- Job: one of two long members under the middle section of a glass-processing machine; 80 a year.
- The section is 3,900 long over the 10 mm plates that close each end of the member.
- Legs and a sheet cover stand on its top face, 190 above the floor. At least 85 must stay free below it.
- Levelling feet with 20 mm studs stand at mid-length and 1,890 either way. At the lowest setting a stud rises 90 above the member's underside.
- The cover is held at 425, 890, 1,360 and 1,825 either side of mid-length, 7 in front of the centreline.
- Guard hangers meet the front face 209 left and 846 right of mid-length, at 120 and 160 above the floor.
- Load: up to 6.5 kN between two feet.
- Indoors, dusty.

The beam has to span 1,890 between feet, swallow their studs and offer threads on two faces. An 80 x 100 x 6 hollow section in S235 does all three, and needs only a saw and a drilling jig.

- Height: 94 is clear above the underside, so a stud at 90 keeps 4 from the top wall.
- Strength: with all 6.5 kN at mid-span, the moment is 6,500 x 1,890 / 4 = 3.1 kNm. Over a section modulus of 51,700 mm³ that is 59 MPa.
- Length: 3,880, which leaves room for both end plates.
- The 6 mm wall takes six turns of an M6 thread, so cover and hangers screw straight into it without nuts inside the tube.
- The stud holes are 22, in the bottom wall only.

Both beams carry all the holes, so front and rear are one part. It is painted with its frame.

The model, in CadQuery:

```python
"""Centre beam, drawn along Z, which points right; Y points up and X to the rear. The origin is at mid-length in the middle of the section, 140 above the floor."""

import cadquery as cq

END_L, MID_L = 1650, 3900
SEAM_X = MID_L / 2
SIDES = (-1, 1)
BEAM = (80, 100, 6)
FRONT_Y = 25
JOINT_T = 10
FOOT_INSET = 60
FASCIA_SCREW_Y = 18
FASCIA_SCREWS = (-700, -235, 235, 700)
CONVEYOR_X = (SEAM_X - END_L / 2, SEAM_X + END_L / 2)
CAGE_X = 285
CAGE_W = 1050
CAGE_BRACKET_T = 5
CAGE_BOLT = (36, 20)


def tube(section, length):
    """A hollow section along Z."""
    w, h, wall = section
    bore = cq.Workplane("XY").box(w - 2 * wall, h - 2 * wall, length).edges("|Z").fillet(wall)
    return cq.Workplane("XY").box(w, h, length).edges("|Z").fillet(2 * wall).cut(bore)


def base_beam(length, feet, fascias):
    w, h, wall = BEAM
    foot_holes = (
        cq.Workplane("XZ", origin=(0, -h / 2, 0))
        .pushPoints([(0, x) for x in feet])
        .circle(22 / 2)
        .extrude(-wall)
    )
    fascia_holes = (
        cq.Workplane("XZ", origin=(0, h / 2, 0))
        .pushPoints([(FASCIA_SCREW_Y - FRONT_Y, x + s) for x in fascias for s in FASCIA_SCREWS])
        .circle(6 / 2)
        .extrude(wall)
    )
    return tube(BEAM, length - 2 * JOINT_T).cut(foot_holes).cut(fascia_holes)


def cage_web_x(side):
    """The left face of a guard hanger's web, 36 left of the hanger's screws."""
    return CAGE_X + side * CAGE_W / 2 - CAGE_BRACKET_T * (side < 0)


cage_holes = (
    cq.Workplane("YZ", origin=(-BEAM[0] / 2, 0, 0))
    .pushPoints([(j * CAGE_BOLT[1], cage_web_x(s) + CAGE_BOLT[0]) for s in SIDES for j in SIDES])
    .circle(6 / 2)
    .extrude(BEAM[2])
)

beam = base_beam(
    MID_L,
    [0, *(s * (SEAM_X - FOOT_INSET) for s in SIDES)],
    [s * CONVEYOR_X[0] for s in SIDES],
).cut(cage_holes)

result = beam
```
